Behind a robot's rear panel, the main switch and the charging socket each need a mount of their own. One design should serve both.

Datum: the top of the aluminium deck that it stands on, and the upright plane in which the switch's bezel rests. The switch or socket is centred 23.65 mm above the deck. The switch snaps into a 20 mm hole in a panel 0.8 to 2.5 mm thick; its bezel is 23 mm across. The socket has a 20 mm thread, a 24 mm flange behind the panel and a nut in front. The deck has two M4 threads, 24 mm apart, 15 mm behind the datum plane.

Another piece closes the space 45.6 mm above the deck. A hand may push with 50 N on switch or plug. Indoors. Two per robot, 400 a year.

An angle of galvanised sheet does this with one bend: an upright for the switch, and a foot for the two screws. It is laser-cut, and needs no coating indoors.

The sheet is 1.52 mm thick, within the switch's 0.8 to 2.5 mm. The panel hole is 20.1 mm, which suits both the switch's body and the socket's thread. The upright is 38 mm wide, which leaves 9 mm at each side of the hole, and 44 mm high, 1.6 mm below the piece above.

The foot runs 24 mm back from the face and has two 4.5 mm holes. They stand behind the upright, where a key reaches them from above.

A 50 N push bends the foot most at its screw holes, where 29 mm of width remains: 50 × 22.9 / (29 × 1.52² / 6) = 103 N/mm². Mild sheet yields at about 140 or more, so it springs back.

The model, in OpenSCAD:

```openscad
// Switch bracket.

$fn = 96;
eps = 0.01;

M4_CLEAR = 4.5;
SHEET_T = 1.52;
BEND_R = 2;
DECK_Z = 183;
DECK_T = 6.35;
DECK_TOP = DECK_Z + DECK_T;
LAMP_FOOT = 24;
FOOT_HOLE = 15;
SWITCH_Z = 213;
SWITCH_BRACKET_W = 38;
SWITCH_BRACKET_H = 44;
SWITCH_FOOT_SCREWS = 24;
SWITCH_PANEL_HOLE = 20.1;

function arc(c, r, from, to, steps = $fn / 4) =
    [for (i = [0 : steps])
        let (a = from + (to - from) * i / steps)
        c + r * [cos(a), sin(a)]];

// The section of a sheet that is folded square, with its foot along x and its upright along y.
module angle_section(height) {
    outer_r = BEND_R + SHEET_T;
    bend = [outer_r, outer_r];
    polygon(concat(
        [[LAMP_FOOT, 0], [LAMP_FOOT, SHEET_T]],
        arc(bend, BEND_R, 270, 180),
        [[SHEET_T, height], [0, height]],
        arc(bend, outer_r, 180, 270)
    ));
}

// An upright with its face at y = 0 and its foot toward +y; holes: [x, height] in the upright.
module angle_bracket(width, height, screws, holes, d) {
    difference() {
        rotate([90, 0, 90])
            linear_extrude(height = width, center = true)
                angle_section(height);
        for (side = [1, -1])
            translate([side * screws / 2, FOOT_HOLE, -eps])
                cylinder(h = SHEET_T + 2 * eps, d = M4_CLEAR);
        for (p = holes)
            translate([p[0], -eps, p[1]])
                rotate([-90, 0, 0])
                    cylinder(h = SHEET_T + 2 * eps, d = d);
    }
}

angle_bracket(SWITCH_BRACKET_W, SWITCH_BRACKET_H, SWITCH_FOOT_SCREWS,
              [[0, SWITCH_Z - DECK_TOP]], SWITCH_PANEL_HOLE);
```
